A walking toy of 0.48 N can rock back over its hind feet. This piece trails behind and catches it before the tail touches the floor.

Datum: floor level under the key's axis; x aft.
- Fixed to the belly's flat steel underside, z = 13.2, which is 0.3 mm thick and has a hole 2.2 × 1.9 mm at (23.4, 5).
- The key and its pawl sweep a radius of 12.9 mm.
- A pivot end, 2 mm across, sticks down to z = 12.5 at (24, 0).
- The tail starts at x = 27.5, z = 12.7. Its arched tip, at x = 55, hangs 6.4 mm off the floor in the middle and a little under 6 mm at its edges.
- The hind feet reach to about x = 32 at mid-swing.
- Must clear the floor in normal walking, carry the toy's whole weight, and not turn sideways.
- End no further aft than x = 75. 100,000 a year.

One bent wire does this without tooling of its own: 1.8 mm C10C, which suits the hole, bent from coil and painted except where it is soldered.

From the knee at x = 19.5 it drops at 28°, passing under the pivot's end. It bottoms out at x = 42 with 1.3 mm of air beneath it, then sweeps up to end at x = 66. Behind the feet it is much lower than the tail's tip, so it lands first. The toy's weight there makes 0.48 × 23 = 11 N mm at the knee, about 19 MPa.

The bend at the bottom is 40°, which leaves 0.9 mm between the rising run and the underside of the tail's tip; at 46° the wire would cut 0.2 mm into it. The free end sticks out behind the tail and, cut square, could scratch a child, so its edge is rounded to 0.5 mm before painting.

A single soldered line could swivel. The root is therefore a hairpin with its legs 5 mm apart, lying along the belly for soldering, and its stub turns up through the hole and is riveted to a 2.8 mm head. The hairpin's bend stays 0.9 mm outside the pawl's sweep. In a hole 2.2 mm long, the inside of the stub's bend cuts 0.2 mm into the fore edge, and the hairpin can't lie flat. The wire therefore needs a hole that starts 0.6 mm further forward, 2.8 mm long in all, and the belly's designer is asked to punch it so. The rivet head still bears on 0.45 mm of steel along each side of it.

CAD program (CadQuery, mm):

```python
"""Trailing wire."""

import math

import cadquery as cq

PAN = 0.3  # the belly's sheet
BELLY_Z = 13.2  # underside
FLOOR_Z = BELLY_Z + PAN
WIRE_D = 1.8
WIRE_KNEE_X, HAIRPIN_X, HAIRPIN_R, STUB_X, STUB_R = 19.5, 17.0, 2.5, 23.5, 1.8
STUB_HEAD_D, STUB_HEAD_H = 2.8, 0.5
WIRE_STEPS = [(-28, 4.0), 17.8, (40, 11.0), 16.8, (-8, 14.0), 3.4]  # aft of the knee: straights, and bends (angle, radius); it passes 0.9 under the tail's tip
WIRE_END_R = 0.5  # the free end's edge, out of the fingers' way


def polar(length, angle):
    return cq.Vector(length * math.cos(math.radians(angle)), length * math.sin(math.radians(angle)))


def run(plane, start, heading, steps):
    """The edges of a wire's middle line in a plane, a straight (a length) or bend (angle, radius) each."""
    at, edges = cq.Vector(*start), []
    for step in steps:
        if isinstance(step, tuple):
            angle, radius = step
            chords = [(2 * radius * math.sin(math.radians(abs(angle) * f / 2)), heading + angle * f / 2) for f in (0.5, 1)]
            spots = [at] + [at + polar(*chord) for chord in chords]
            heading += angle
        else:
            spots = [at, at + polar(step, heading)]
        at = spots[-1]
        points = [plane.toWorldCoords(p) for p in spots]
        edges.append(cq.Edge.makeLine(*points) if len(points) == 2 else cq.Edge.makeThreePointArc(*points))
    return edges


WIRE_Z = BELLY_Z - WIRE_D / 2  # the hairpin's middle
STUB_STEPS = [(-90, STUB_R), STUB_X - STUB_R - HAIRPIN_X]
HAIRPIN_STEPS = [(180, HAIRPIN_R), WIRE_KNEE_X - HAIRPIN_X]
STUB_L = STUB_HEAD_H * (STUB_HEAD_D / WIRE_D) ** 2 + FLOOR_Z - WIRE_Z - STUB_R  # the straight end that becomes the rivet head
riveted = True

top = cq.Vector(STUB_X, 2 * HAIRPIN_R, WIRE_Z + STUB_R)
path = cq.Wire.assembleEdges(
    run(cq.Plane.named("XZ", (0, top.y, 0)), (top.x, top.z), -90, STUB_STEPS)
    + run(cq.Plane.named("XY", (0, 0, WIRE_Z)), (HAIRPIN_X, top.y), 180, HAIRPIN_STEPS)
    + run(cq.Plane.named("XZ"), (WIRE_KNEE_X, WIRE_Z), 0, WIRE_STEPS)
)
wire = (
    cq.Workplane("XY", origin=top.toTuple())
    .circle(WIRE_D / 2)
    .sweep(path)
    .edges(">X")
    .fillet(WIRE_END_R)
)
stub = (
    cq.Workplane("XY", origin=(top.x, top.y, FLOOR_Z if riveted else top.z))
    .circle((STUB_HEAD_D if riveted else WIRE_D) / 2)
    .extrude(STUB_HEAD_H if riveted else STUB_L)
)

result = wire.union(stub)
```
